Two 6804 ball bearings, 20 x 32 x 7, carry a robot's forearm spindle. Their outer rings sit against the two sides of a web in the housing, 4 mm wide with a 29 mm bore. A locknut on the spindle, M15 x 1 at 15 N·m, clamps both inner rings. That is about 5 kN.

I need something between the inner rings that takes this force, so that none of it goes through the balls. It turns with the spindle inside the web. It must not touch the outer rings or the seals, and the inner rings' faces are only about 23 mm across.

One more point: the housing is filled with bearings before the 20 mm spindle goes in, and nobody can reach between them by then. We make 50 a year, and the web's width will vary a little from one housing to the next.

If this ring is narrower than the web, the nut loads the balls; if it is wider, the spindle has play. So the width follows the housing. The ring is turned from 303 stainless, and its faces are ground to the measured width of the web, nominally 4 mm, within 0.005 mm.

The end faces are 23 mm across, so they press on the inner rings only. After the chamfers about 81 mm² bears, which gives 5000 / 81 = 62 MPa.

In the middle a collar rises to 28.4 mm. It runs 0.3 mm inside the web's bore, and so keeps the ring nearly central until the spindle passes through. The collar starts 0.8 mm in from each face, clear of outer rings and seals. The bore is 20.04 mm, and its edges are chamfered to lead the spindle in.

CAD program (CadQuery, mm):

```python
"""Roll spacer."""

import cadquery as cq

ROLL_BEARINGS = (112, 123)
ROLL_WIDE = 7
ROLL_WEB_R = 14.5
SPACER_X = (ROLL_BEARINGS[0] + ROLL_WIDE, ROLL_BEARINGS[1])
ROLL_SPACER = [(10.02, SPACER_X[0]), (11.5, SPACER_X[0]), (11.5, SPACER_X[0] + 0.8), (ROLL_WEB_R - 0.3, SPACER_X[0] + 0.8),
               (ROLL_WEB_R - 0.3, SPACER_X[1] - 0.8), (11.5, SPACER_X[1] - 0.8), (11.5, SPACER_X[1]), (10.02, SPACER_X[1])]

result = (
    cq.Workplane("XZ")
    .polyline(ROLL_SPACER)
    .close()
    .revolve(360, (0, 0), (0, 1))
    .edges(cq.selectors.RadiusNthSelector(0))  # the bore's mouths
    .chamfer(0.3)
    .edges(cq.selectors.RadiusNthSelector(-1))  # the web's rim
    .chamfer(0.2)
)
```
